**Job:** collect welding current from two brushes on opposite sides of a rotating ring and pass it to one cable. Total 600 A at 60% duty, half from each brush.

**Neighbours,** from the ring's axis and the brushes' centre line:
- Two steel posts, 40 mm wide, with inner faces 160 mm either side of the axis.
- Brush holders, screwed through the posts by M8 screws 11 mm above and below the centre line. The screws leave 5 to 8 mm between post and holder.
- The ring's end plate, 100 mm across, reaches 37.5 mm below the centre line and turns. Keep nuts clear of it.
- Each brush's braid ends in an M8 lug, 17 mm wide.
- The cable has an M12 lug, 32 mm wide, and a clamp with one M8 screw.

The parts tilt together through 90°. 20 a year.

One bent strip can reach both holders and run beneath the ring, which saves a joint on each side. It is a U, 320 mm over its legs, so it fits between the posts and is clamped behind the holders by their own screws.

Copper 40 × 6 mm gives 240 mm². The worst place is beside the M12 lug's hole, where 26.5 × 6 = 159 mm² carries 300 A from one side: 1.9 A/mm², and less as an average at 60% duty. The 40 mm width also matches the posts and takes the 32 mm lug.

The floor's top lies 61.5 mm below the brushes' centre line, 24 mm under the turning end plate, so nuts fit between. The braids land near the two ends and the cable's lug off centre, which leaves length for its clamp.

The strip is laser-cut with its holes and bent twice, to a 10 mm inside radius.

CAD program (CadQuery, mm):

```python
"""Return strip. Its origin is on the ring's axis at the strip's underside, 67.5 mm below the brushes' centre line; X runs from brush to brush, Z up."""

import math
import cadquery as cq

CLEAR = {4: 4.5, 5: 5.5, 6: 6.6, 8: 9, 10: 11, 12: 13.5, 16: 17.5, 20: 22}


def polar(radius, angle):
    return radius * math.cos(math.radians(angle)), radius * math.sin(math.radians(angle))


def turned_by(point, angle):
    c, s = polar(1, angle)
    return point[0] * c - point[1] * s, point[0] * s + point[1] * c


def shifted(points, by, turn=0):
    return [(by[0] + x, by[1] + y) for x, y in (turned_by(point, turn) for point in points)]


def bolt_circle(diameter, count, first=0, centre=(0, 0)):
    return [(centre[0] + x, centre[1] + y) for x, y in (polar(diameter / 2, first + 360 * k / count) for k in range(count))]


RETURN_H = 55
RETURN_Z = 700
BRUSH_Z = RETURN_Z + RETURN_H / 2
HOLDER_SCREW = 8
HOLDER_HOLES = bolt_circle(22, 2, 90)
POST_Y = 160
POST_W = 40
STRIP_T, STRIP_R, STRIP_Z, STRIP_H = 6, 10, 660, 95
RETURN_LUG = {"cable": 20, "screw": 12}
CLIP_WALL = 2.5
CLIP_SCREW = 8
CLIP_EAR = 9
CLIP_AT = 105
STRIP_LUG = (-85, 0)
STRIP_LUG_TURN = -7
BRAID_LUGS = [(115, 0), (-115, 0)]


def clip_reach(cable):
    """From the cable to the clip's screw."""
    return cable / 2 + CLIP_WALL + CLIP_EAR


STRIP_CLIP = shifted([(CLIP_AT, clip_reach(RETURN_LUG["cable"]))], STRIP_LUG, STRIP_LUG_TURN)[0]


def rounded_block(width, height, radius):
    return (
        cq.Workplane("XY")
        .box(width, POST_W, height, centered=(True, True, False))
        .faces("<Z")
        .edges("|Y")
        .fillet(radius)
    )


outside = rounded_block(2 * POST_Y, STRIP_H, STRIP_R + STRIP_T)
inside = rounded_block(2 * POST_Y - 2 * STRIP_T, STRIP_H, STRIP_R).translate((0, 0, STRIP_T))

floor = cq.Workplane("XY", origin=(0, 0, STRIP_T))
side = cq.Workplane("YZ", origin=(POST_Y, 0, BRUSH_Z - STRIP_Z))

result = (
    outside.cut(inside)
    .copyWorkplane(floor)
    .pushPoints([STRIP_LUG])
    .hole(CLEAR[RETURN_LUG["screw"]])
    .copyWorkplane(floor)
    .pushPoints([STRIP_CLIP, *BRAID_LUGS])
    .hole(CLEAR[CLIP_SCREW])
    .copyWorkplane(side)
    .pushPoints(HOLDER_HOLES)
    .hole(CLEAR[HOLDER_SCREW])
)
```
